Needed: a cover for the open end of a greased bearing room, 900 a year. Each robot has three such ends, on pivots that swing slowly in a dusty hall.

- The room's bore is 95 mm. Its flat end face is at least 136 mm across and has eight M6 threads, 15 mm deep, on a 112 mm circle.
- Measured inward from that face, the shaft and its nut end 4 mm deep at the nearest pivot.
- Grease is pressed in through the middle of the cover, by a flush nipple with an M6 thread 6 mm long.
- The joint is sealed with liquid gasket. The cover carries no bearing load.
- It must find its own place while the screws are put in, and stand knocks from crates.

With no bearing load to carry, the cap needs only a stiff flat flange and a sound thread for the nipple. I turn it from C45 bar, drill it in a jig and paint it.

The flange is 130 mm across and 8 mm thick, which leaves 5.5 mm of metal outside the screw holes. These are 7 mm, so that eight screws go in without fuss.

A spigot of 94.5 mm enters the 95 mm bore and centres the cap closely enough for the holes to meet their threads. It is 3 mm high, which keeps it 1 mm off the nearest shaft end. Flange and spigot together give 11 mm in the middle, more than the nipple's 6 mm thread needs. The edges have 1 mm chamfers.

The part in CadQuery (millimetres):

```python
"""Pivot cap."""

import cadquery as cq

MAIN_BEARING = (60, 95, 23, 16)
NIPPLE_M = 6
BIG_CAP_D = 130
BIG_CAP_CIRCLE = 112
CAP_T = 8
CAP_SCREWS = 8
CAP_PLAY = 0.5
WIDE_HOLE = 7

cap = (
    cq.Workplane("XY", origin=(0, 0, -CAP_T))
    .circle(BIG_CAP_D / 2)
    .extrude(CAP_T)
    .edges("%CIRCLE")
    .chamfer(1)
    .faces(">Z")
    .workplane()
    .circle((MAIN_BEARING[1] - CAP_PLAY) / 2)
    .extrude(3)
    .faces(">Z")
    .edges()
    .chamfer(1)
    .faces(">Z")
    .workplane()
    .hole(NIPPLE_M)
    .faces(">Z")
    .workplane(origin=(0, 0, 0))
    .polarArray(BIG_CAP_CIRCLE / 2, 0, 360, CAP_SCREWS)
    .hole(WIDE_HOLE)
)

result = cap
```
